In a rescue quadcopter's belly, flat to 119 mm radius, this part ties four ribs together and takes forces from screws below; 100 are needed a year. Measured in mm from the centre, x right as seen from the front, y rearward: 1.5 thick ribs stand on the diagonals, their feet at radius 100 to 112; M3 screws rise through the 0.9 skin at (±88, ±45) for the landing gear, which presses up under each rib with 120 N in a hard landing, and at (±51, −37) and (±51, 69) for a 1.5 kg load; a power board sits 8 above the skin on M3 points at radius 37 on both axes, battery leads ending at (0, ±6). A 16 button at (105, 0), 12 connector at (−51, 16) and 8 vent at (−51, −16) pass through; a radio (28 x 50 at −82, 0), receiver (46 x 26 at 0, 66) and aerials (50 x 12 at 0, ±97) look out through the skin, and a video link at (66, 0) sheds 6 W.

The job is a stiff tie that also holds threads and spreads heat, which points to metal. It is a 234 mm disc of 1 mm 6061-T6, laser-cut and abraded so that adhesive holds it to the skin.

One millimetre is enough for clinch nuts, whose shanks are 0.9 mm long. They and the board's standoffs press into 4.2 mm holes, so the sheet needs no tapping.

Metal would blind the radios, so three windows open under them: 44 x 60 mm for the radio, 60 x 58 mm shared by the receiver and rear aerial, and 60 x 20 mm for the front aerial. The metal under the video link stays whole and carries its heat away.

Slots of 12.2 x 1.7 mm on the diagonals locate the ribs' feet with 0.1 mm play all round. A 40 mm hole in the middle keeps metal away from the battery leads' ends.

The model, in build123d:

```python
"""Floor plate."""

import math
from build123d import *

ARM_ANGLES = (45, 135, 225, 315)  # rear right, rear left, front left, front right
SQUARE = (0, 90, 180, 270)
SHEET = 1
RIB_T = 1.5
FLOOR_R, FLOOR_HOLE_R = 117, 20
FLOOR_WINDOWS = [((44, 60), (-82, 0)), ((60, 58), (0, 78)), ((60, 20), (0, -97))]  # size and place; radios and aerials look out through the skin
FOOT_TAB = (100, 112)
TAB_PLAY = 0.1
RIB_SLOT = RIB_T + 2 * TAB_PLAY
CLINCH_HOLE = 4.2
BOARD_SCREW_R = 37
STOP_AT = (105, 0)  # under the belly's right edge, outside the belly frame and midway between the leg bows, well below the rotors
STOP_BARREL = (16, 15)
PAYLOAD_AT = (-51, 16)  # the gimbal, or another load, plugs in under the belly
PAYLOAD_BARREL = (12, 14)
PANEL_PLAY = 0.2
VENT_AT = (-51, -16)
VENT_HOLE = 8
FRAME_BOLT = (88, 45)
MOUNT_BOLT_X = 51
MOUNT_BOLT_Y = 53
DAMPER_Y = 16


def polar(radius, angle):
    return radius * math.cos(math.radians(angle)), radius * math.sin(math.radians(angle))


def corners(x, y):
    return [(i * x, j * y) for i in (-1, 1) for j in (-1, 1)]


FRAME_BOLTS = corners(*FRAME_BOLT)
MOUNT_BOLTS = [(x, DAMPER_Y + y) for x, y in corners(MOUNT_BOLT_X, MOUNT_BOLT_Y)]
BOARD_SCREWS = [polar(BOARD_SCREW_R, a) for a in SQUARE]
PANEL_HOLES = [(STOP_AT, STOP_BARREL[0] + PANEL_PLAY), (PAYLOAD_AT, PAYLOAD_BARREL[0] + PANEL_PLAY), (VENT_AT, VENT_HOLE)]

with BuildPart() as plate:
    with BuildSketch():
        Circle(FLOOR_R)
        Circle(FLOOR_HOLE_R, mode=Mode.SUBTRACT)  # room under the battery's leads
        for size, place in FLOOR_WINDOWS:
            with Locations(place):
                RectangleRounded(*size, 6, mode=Mode.SUBTRACT)
        with PolarLocations(sum(FOOT_TAB) / 2, 4, ARM_ANGLES[0]):
            Rectangle(FOOT_TAB[1] - FOOT_TAB[0] + 2 * TAB_PLAY, RIB_SLOT, mode=Mode.SUBTRACT)
        with Locations(*FRAME_BOLTS, *MOUNT_BOLTS, *BOARD_SCREWS):
            Circle(CLINCH_HOLE / 2, mode=Mode.SUBTRACT)
        for place, d in PANEL_HOLES:
            with Locations(place):
                Circle(d / 2, mode=Mode.SUBTRACT)
    extrude(amount=SHEET)

result = plate.part
```
